Four motor leads need protecting where they pass through the wall of a die-cast rear cap, and a tug on them must not reach the solder joints.

Datum: the motor's axis and the rear face of its iron stack, on which the cap stands. The wall lies from 19.2 to 21 mm from the axis. It has a notch open toward the stack, 7.3 mm high. At the stack the notch is 10.4 mm wide on the outside and widens inward by 12° on each side. It narrows by 4° on each side with height.

The leads are 1.2 mm in diameter and run straight out, side by side at 2 mm pitch, 5.6 mm above the stack. Inside, a plastic rim reaches 18.7 mm from the axis. On it lies the board that the leads are soldered to: its top is 5 mm above the stack, and its edge 18.6 mm from the axis.

The leads are threaded first; then the cap comes down over everything. Grease may reach it, at -20 to 55 °C outside. Yearly need: 2,000.

The notch is wider inside than outside, so a plug of the same shape cannot be pulled out through it. I follow its flanks at 12° and 4°, and mould the plug in nitrile rubber, which stands grease.

It is 8.1 mm high in a 7.3 mm notch. When the cap is screwed down, it squeezes the rubber by 0.8 mm onto the stack, which takes up tolerances and closes the gap.

Along the leads it runs from 18.8 to 21.4 mm from the axis. That clears the plastic rim by 0.1 mm and stands 0.4 mm out of the wall, so the leads bend over rubber and not over a cast edge.

Four 1 mm holes at 2 mm pitch, moulded 6.2 mm up, grip the 1.2 mm leads with 0.2 mm of squeeze and leave 1 mm of rubber between them. The holes run the way the mould opens, so plain pins form them.

The holes are moulded higher than the leads lie, because the rubber sinks. Squeezed from 8.1 to 7.3 mm, it carries them down to 6.2 × 7.3 / 8.1 = 5.6 mm, level with the leads. Moulded 5.6 mm up, they would end at 5.05 mm, 0.55 mm below the leads, and press them onto the board's edge.

The grip alone does not keep a tug off the solder joints. Rubber pressing at about 0.8 MPa on π × 1.2 × 2.6 = 9.8 mm² of each lead, with friction of 0.5, holds some 4 N, and less once grease gets in; a harder tug slides the lead. So before the cap goes on, a bead of epoxy covers the soldered ends and the leads' insulation up to the board's edge. The leads are stripped so that 1.5 mm of insulation, roughened with emery paper before soldering, lies on the board: π × 1.2 × 1.5 = 5.7 mm² of each lead, which at 2 MPa, a cautious figure for epoxy on roughened PVC, holds 11 N even if greased rubber holds nothing. That is over 1 kg hung on a single lead. The bead may stand up to 7 mm above the stack, as the cap's inside lies at 7.4 mm.

CAD program (OpenSCAD, mm):

```openscad
// Grommet.

$fn = 96;

FRAME = 42;
YOKE = 18.8;  // from the axis to the inside of the yoke
LINER_PLAY = 0.1;
LINER_T = 0.95;
RIM_H = 4;
RIM_OUT = YOKE - LINER_PLAY;
COIL_OUT = RIM_OUT - LINER_T;
BOARD_T = 1;
LEAD_PITCH = 2;
LEAD_D = 1.2;  // 26 AWG
LEAD_ROW = [1.5, 0.5, -0.5, -1.5];  // A+, A-, B-, B+, in pitches
LEAD_Z = RIM_H + BOARD_T + LEAD_D / 2;
NOTCH_W = 10.4;  // for the grommet, at the outside; wider inside, so that the leads can't pull it out
NOTCH_FLARE = 12;
NOTCH_DRAFT = 4;
NOTCH_H = 7.3;
GROMMET_IN = 18.8;
GROMMET_OUT = 21.4;
GROMMET_HOLE = 1;
GROMMET_SQUEEZE = 0.8;  // it grips the leads, and the cap presses it onto the stack; epoxy on the board takes a tug
GROMMET_HOLE_Z = LEAD_Z * (1 + GROMMET_SQUEEZE / NOTCH_H);  // as moulded: the squeeze brings the holes down to the leads

eps = 0.001;

// The dovetail in the rear cap's wall that the grommet drops into.
module notch(height = NOTCH_H) {
    half = [for (x = [COIL_OUT, GROMMET_OUT + 1])
        [x, NOTCH_W / 2 + (FRAME / 2 - x) * tan(NOTCH_FLARE)]];
    outline = [
        half[0],
        [half[0][0], -half[0][1]],
        [half[1][0], -half[1][1]],
        half[1]
    ];
    hull() {
        linear_extrude(eps)
            polygon(outline);
        translate([0, 0, height - eps])
            linear_extrude(eps)
                offset(delta = -height * tan(NOTCH_DRAFT))
                    polygon(outline);
    }
}

module grommet() {
    difference() {
        intersection() {
            notch(NOTCH_H + GROMMET_SQUEEZE);
            translate([GROMMET_IN, -FRAME / 2, 0])
                cube([GROMMET_OUT - GROMMET_IN, FRAME, FRAME]);
        }
        for (k = LEAD_ROW)
            translate([0, k * LEAD_PITCH, GROMMET_HOLE_Z])
                rotate([0, 90, 0])
                    cylinder(h = FRAME, d = GROMMET_HOLE);
    }
}

grommet();
```
